We need a short stand-off between a wrist's force sensor and whatever tool it carries: a gripper or a wiping pad.

The sensor's face has a 20 mm recess 4 deep, four M5 threads on a 31.5 mm circle, and a 5 mm pin hole 5 deep on that circle, 45° from a thread. The tools have a matching opening (20.2 mm in the gripper, 20.3 mm in the wiping pad's stem), a 5.2 mm pin hole and screw holes, and their long screws reach through to the sensor. A 2 mm cable leaves the sensor's face 26 mm from the centre, and needs about 15 mm of height to turn. The gripper's leads come up the middle.

Loads are 7.7 N m of twist and about 2.5 N m of bending. Tools get changed, and must return to the same angle. Make it for four a year.

The cable decides the shape. At 42 mm in diameter the neck stays 4 mm clear of the cable where it leaves the sensor, and at 20 mm long it leaves the height to bend it.

It is turned from 6061. Each end has a 19.96 mm spigot, 3 mm long, for the openings, so sensor and tool are centred on the same axis to within 0.2 mm. A 10 mm bore takes the gripper's leads.

Four 5.5 mm holes let the tool's screws clamp the whole stack in one go. Outside them 2.5 mm of wall is left.

One 5 mm hole is reamed right through for a pressed dowel that stands out at both ends. It brings a tool back to the same angle within about 1° either way: the tool has 0.1 mm of play to each side at the pin and up to 0.17 mm at the spigot, and 0.27 / 15.75 = 0.017 rad. Left to chance, that is not the same angle. So whoever fits a tool must turn it clockwise against the pin and hold it there while the screws are tightened; the play then lies on the same side every time. Even if it took all the twist, 7.7 / 0.01575 = 490 N over 19.6 mm² is 25 MPa.

The part in build123d (millimetres):

```python
"""Tool neck. Its axis is z; the sensor's face lies at z = 70 and the tool's at z = 90."""

from build123d import *

CLEAR = {2.5: 2.9, 3: 3.4, 4: 4.5, 5: 5.5, 6: 6.6, 8: 9}  # ISO 273, medium
FIT = 0.04
LEAD_IN = 0.5
DOWN = (Align.CENTER, Align.CENTER, Align.MAX)


def bolt_circle(diameter, count, z=0, start=0, down=False):
    return [Rot(0, 0, start + 360 * k / count) * Pos(diameter / 2, 0, z) * Rot(180 * down, 0, 0) for k in range(count)]


def bore(spots, diameter, depth):
    with Locations(*spots):
        Cylinder(diameter / 2, depth, align=DOWN, mode=Mode.SUBTRACT)


def turned(*outline):
    """The half section of a round piece, from its corners (diameter, z) or (diameter, z, chamfer)."""
    points = []
    for k, (diameter, z, *edge) in enumerate(outline):
        corner = Vector(diameter / 2, z)
        sides = [Vector(p[0] / 2, p[1]) - corner for p in (outline[k - 1], outline[(k + 1) % len(outline)])]
        points += [corner + side.normalized() * edge[0] for side in sides] if edge else [corner]
    with BuildSketch(Plane.XZ) as section:
        Polygon(*[(p.X, p.Y) for p in points], align=None)
    return section.sketch


SENSOR_TOP = 70
TOOL_NECK_D, TOOL_Z, TOOL_PCD, TOOL_PILOT = 42, 90, 31.5, 20  # ISO 9409-1-31.5-4-M5
TOOL_PIN = (5, 28)  # clocks the tool to the sensor, through the neck


def tool_holes(z):
    return bolt_circle(TOOL_PCD, 4, z, 45)


def tool_pin(z):
    return bolt_circle(TOOL_PCD, 1, z)


low, pilot = SENSOR_TOP, TOOL_PILOT - FIT
with BuildPart() as neck:
    revolve(turned((10, low - 3), (pilot, low - 3, LEAD_IN), (pilot, low), (TOOL_NECK_D, low, LEAD_IN), (TOOL_NECK_D, TOOL_Z, LEAD_IN), (pilot, TOOL_Z), (pilot, TOOL_Z + 3, LEAD_IN), (10, TOOL_Z + 3)), Axis.Z)
    bore(tool_holes(TOOL_Z), CLEAR[5], TOOL_Z - low)
    bore(tool_pin(TOOL_Z), TOOL_PIN[0], TOOL_Z - low)

result = neck.part
```
